A window robot is lifted by a raised handle. This part joins the handle's cap to the shell, and fingers pull under it. Heights count from the shell's recessed floor, x from the handle's middle, in mm.

- Shell: two 2.9 mm screws come up at x ±36 and reach 7.5 above the floor; sockets there are rings 6.3 across inside, which stand 1.5 high on the floor.
- Trim: a loose dish whose top lies at 10.9, with an opening of 94 x 21. It has to be held down.
- Cap: its lower edge is at 16.2, its inside a racetrack of 110.2 x 35.2.
- Circuit board: 95 x 20, underside at 13.4; a cable plugs in from below at x -27, and the start button presses on the board from above at x -37.5.
- Four 2.2 mm screws pass up into the cap at (-18, ±7) and (30, ±7).
- Loads: 80 N up at the middle, 100 N down from the cap.
- Outdoor use, wet hands; 50,000 a year.

The part is a grip, a clamp for the trim and a tray for the board at once, which suits a moulding in ABS.

It is a shallow trough. Its outside flares from 106 x 24 mm at the trim to 109.9 x 34.9 mm at the cap, within 5.3 mm of height, so fingers hook under the flare. A lip 1.5 mm high enters the cap with 0.15 mm of play all round and hides the joint.

Two bosses reach 10.6 mm down through the trim's opening into the shell's sockets. The lift puts 40 N on each screw. Tightening them also clamps the trim under the 1.5 mm floor, which saves its own fasteners. Bosses of 10.9 mm would land on the shell's floor just as the stem touches the trim, and a trim moulded 0.1 mm low would stay loose. So they stop 0.3 mm short of the floor, and the screws press the trim down by up to that much; its thin dish gives it.

Five rests and two ribs, 1 mm high, carry the board. The ribs run between the cap's screws and take the palm's push. An 8 x 12 mm window lets the plug through.

The part in FreeCAD (millimetres):

```python
"""Handle stem. Heights count from the glass; the shell's recessed floor, the brief's zero, is at WELL_Z."""

import math

import FreeCAD as App
import Part
from FreeCAD import Vector

THIN = 1.6
DRAFT = 1
ROOT_R = 0.5
BOSS_D = 6
PILOT_D = 2.3
SMALL_CLEAR_D = 2.4
WELL_Z = 58.6
BOSS_END = WELL_Z + 0.3  # short of the shell's floor, so that the screws clamp the trim
NECK_Z = 69.5
STEM_X, STEM_R, STEM_FLOOR, STEM_LIP_H = 41, 12, 1.5, 1.5
CAP_X = 37.5
CAP_R = 19.2
CAP_Z = 74.8
BUTTON_X = -37.5
HANDLE_SCREWS = [(-36, 0), (36, 0)]
CAP_SCREWS = [(x, y) for x in (-18, 30) for y in (-7, 7)]
KEY_BOARD_Z = 72
KEY_PLUG_X = -27


def slot(x, r, z, at=(0, 0)):
    """Outline with round ends of radius r, their centres x to each side of the middle."""
    cx, cy = at
    a, b = Vector(cx - x, cy - r, z), Vector(cx + x, cy - r, z)
    c, d = Vector(cx + x, cy + r, z), Vector(cx - x, cy + r, z)
    return Part.Wire([
        Part.LineSegment(a, b).toShape(),
        Part.Arc(b, Vector(cx + x + r, cy, z), c).toShape(),
        Part.LineSegment(c, d).toShape(),
        Part.Arc(d, Vector(cx - x - r, cy, z), a).toShape(),
    ])


def slot_prism(x, r, z0, z1, at=(0, 0)):
    """The slot at z0, drawn to z1; it narrows on the way by the draft."""
    r1 = r - (z1 - z0) * math.tan(math.radians(DRAFT))
    return Part.makeLoft([slot(x, r, z0, at), slot(x, r1, z1, at)], True, True)


def pegs(spots, z0, z1, d, draft=DRAFT):
    height = abs(z1 - z0)
    tip_r = d / 2 - height * math.tan(math.radians(draft))
    way = Vector(0, 0, 1 if z1 > z0 else -1)
    return [Part.makeCone(d / 2, tip_r, height, Vector(x, y, z0), way) for x, y in spots]


def pilots(spots, z0, z1):
    return pegs(spots, z0, z1, PILOT_D, 0.6)


def level(edges, z):
    return [e for e in edges if abs(e.CenterOfMass.z - z) < 0.001]


def root_d(d, height, draft=DRAFT):
    """The size at the root of what is d across at its tip."""
    return d + 2 * height * math.tan(math.radians(draft))


def cap_ribs():
    """Ribs under the board, in line with the cap's own above it; they lead a push on the cap into the stem."""
    ribs = []
    for a, b in zip(CAP_SCREWS[:2], CAP_SCREWS[2:]):
        middle = ((a[0] + b[0]) / 2, a[1])
        ribs.append(slot_prism((b[0] - a[0]) / 2, 1.1 / 2, floor, KEY_BOARD_Z, middle))
    return ribs


floor, lip = NECK_Z + STEM_FLOOR, CAP_R - THIN - 0.15
stem = Part.makeLoft([slot(STEM_X, STEM_R, NECK_Z), slot(CAP_X, lip, CAP_Z)], True, True)
stem = stem.fuse(slot_prism(CAP_X, lip, CAP_Z, CAP_Z + STEM_LIP_H)).removeSplitter()
hollow = Part.makeLoft([
    slot(STEM_X - 1.5, STEM_R - 0.6, floor),
    slot(CAP_X, lip - 1.5, CAP_Z + 0.5),
    slot(CAP_X, lip - 1.4, CAP_Z + STEM_LIP_H),
], True, True)
stem = stem.cut(hollow)
stem = stem.makeFillet(STEM_FLOOR / 2, level(stem.Edges, CAP_Z + 0.5))

# Rests of the board, bosses that reach down to the shell, and the plug's window
rests = pegs(CAP_SCREWS + [(BUTTON_X - 4, 0)], floor, KEY_BOARD_Z, 4.4)
for rest, (x, y) in zip(rests[2:4], CAP_SCREWS[2:]):
    rest.rotate(Vector(x, y, 0), Vector(0, 0, 1), 180)  # the cone's seam goes inside the rib
stem = stem.multiFuse(rests + cap_ribs()).removeSplitter()
stem = stem.makeFillet(ROOT_R, level(stem.Edges, floor))
for x, y in CAP_SCREWS:
    stem = stem.cut(Part.makeCylinder(SMALL_CLEAR_D / 2, KEY_BOARD_Z - NECK_Z, Vector(x, y, NECK_Z)))

bosses = pegs(HANDLE_SCREWS, NECK_Z, BOSS_END, root_d(BOSS_D - 0.2, NECK_Z - BOSS_END))
stem = stem.multiFuse(bosses).removeSplitter()
boss_roots = [
    e for e in level(stem.Edges, NECK_Z)
    if any(e.CenterOfMass.distanceToPoint(Vector(x, y, NECK_Z)) < 0.01 for x, y in HANDLE_SCREWS)
]
stem = stem.makeFillet(ROOT_R, boss_roots)
for pilot in pilots(HANDLE_SCREWS, BOSS_END, NECK_Z):
    stem = stem.cut(pilot)

window = Part.makeBox(8, 12, STEM_FLOOR, Vector(KEY_PLUG_X - 4, -6, NECK_Z))
window = window.makeFillet(1, level(window.Edges, NECK_Z + STEM_FLOOR / 2))
stem = stem.cut(window)

result = stem
Part.show(result)
```
